To loosen a saw's blade bolt, the user must hold the motor shaft still with a thumb. Please design the sliding piece that does it.

Datum: the motor's axis and the rear face of its front bearing. From that face back, the shaft is 13 mm across with two flats 11 mm apart, 8 mm long. The fan begins at 9.8 mm. The surrounding wall, 36.6 to 38.5 mm from the axis, has two opposite openings, 12.4 mm wide on the thumb's side and 4.4 mm on the other. Both leave a height from 3.4 to 5.9 mm behind the datum face.

A coil spring, 5 mm inside and 6.2 mm outside, fits along the narrow side between the piece and the wall, 23.2 mm long at rest. It must push the piece clear of the shaft.

10 N m on the bolt is 2 N m here. Air and dust blow past. One per saw, 100,000 a year.

The openings leave 2.5 mm of height, so the piece is a flat 2 mm plate. It is stamped from S355 and zinc plated against the damp air.

A keyhole does the locking. At rest the 13 mm shaft turns freely in a 16 mm hole. Pushed 7 mm, the plate brings a slot 11.4 mm wide over the flats, and the slot's end stops against the shaft. The slot's edges grip about 4.9 mm apart, so 2 N m is roughly 410 N on each, which S355 takes.

The thumb's end is 12 mm wide and runs in the 12.4 mm opening. It is bent up into a tab outside the wall. Just inside the wall the plate widens to 18 mm, and these shoulders are its stop at rest.

The tail is 4 mm wide. It guides the plate in the narrow opening and passes through the spring, which bears on the plate's body 13 mm from the axis.

The model, in FreeCAD:

```python
"""Spindle lock.

The origin is on the motor's axis, 5.8 mm behind the front bearing's rear face.
Z points toward that bearing, X toward the thumb.
"""

import math
import FreeCAD as App
import Part
from FreeCAD import Vector

COLLAR_D = 13
COLLAR_FLATS = 11
LOCK_T = 2
LOCK_TRAVEL = 7
LOCK_WIDTHS = (12, 4)
SHEET_T = 2
SHEET_BEND = 2

LOCK_BEND_X, LOCK_TAB, LOCK_SEAT_X = 50, 9, -13


def edges_along(shape, axis):
    return [e for e in shape.Edges if abs(e.tangentAt(e.FirstParameter).dot(axis)) > 0.999]


def lock_plate():
    wide, narrow = (w / 2 for w in LOCK_WIDTHS)
    half = [(LOCK_BEND_X, wide), (35.6, wide), (35.1, 9), (17, 12), (LOCK_SEAT_X, 12), (LOCK_SEAT_X, narrow), (-39.3, narrow)]
    outline = half + [(x, -y) for x, y in half[::-1]]
    points = [Vector(x, y, 0) for x, y in outline]
    plate = Part.Face(Part.makePolygon(points + points[:1])).extrude(Vector(0, 0, LOCK_T))

    upright = edges_along(plate, Vector(0, 0, 1))
    plate = plate.makeFillet(4, [e for e in upright if abs(e.CenterOfMass.y) > 11.99])
    upright = edges_along(plate, Vector(0, 0, 1))
    plate = plate.makeFillet(1, [e for e in upright if e.CenterOfMass.x < -39.29])

    bore = Part.makeCylinder(8, LOCK_T)
    slot_width = COLLAR_FLATS + 0.4
    slot = Part.makeBox(LOCK_TRAVEL + COLLAR_D / 2, slot_width, LOCK_T, Vector(0, -slot_width / 2, 0))
    slot = slot.makeFillet(1, edges_along(slot, Vector(0, 0, 1)))
    return plate.cut(bore).cut(slot)


def bend(length, r=SHEET_BEND, t=SHEET_T):
    """A quarter bend from the end of the plate up to the tab."""
    s = math.sqrt(0.5)
    outer = r + t

    def point(x, z):
        return Vector(LOCK_BEND_X + x, -length / 2, LOCK_T + r + z)

    profile = Part.Wire([
        Part.Arc(point(0, -outer), point(outer * s, -outer * s), point(outer, 0)).toShape(),
        Part.LineSegment(point(outer, 0), point(r, 0)).toShape(),
        Part.Arc(point(r, 0), point(r * s, -r * s), point(0, -r)).toShape(),
        Part.LineSegment(point(0, -r), point(0, -outer)).toShape(),
    ])
    return Part.Face(profile).extrude(Vector(0, length, 0))


def make_spindle_lock():
    width = LOCK_WIDTHS[0]
    tab_base = LOCK_T + SHEET_BEND
    tab = Part.makeBox(LOCK_T, width, LOCK_TAB, Vector(LOCK_BEND_X + SHEET_BEND, -width / 2, tab_base))
    top = tab_base + LOCK_TAB
    tab = tab.makeFillet(3, [e for e in edges_along(tab, Vector(1, 0, 0)) if e.CenterOfMass.z > top - 0.01])
    return lock_plate().fuse(bend(width)).fuse(tab).removeSplitter()


result = make_spindle_lock()
Part.show(result)
```
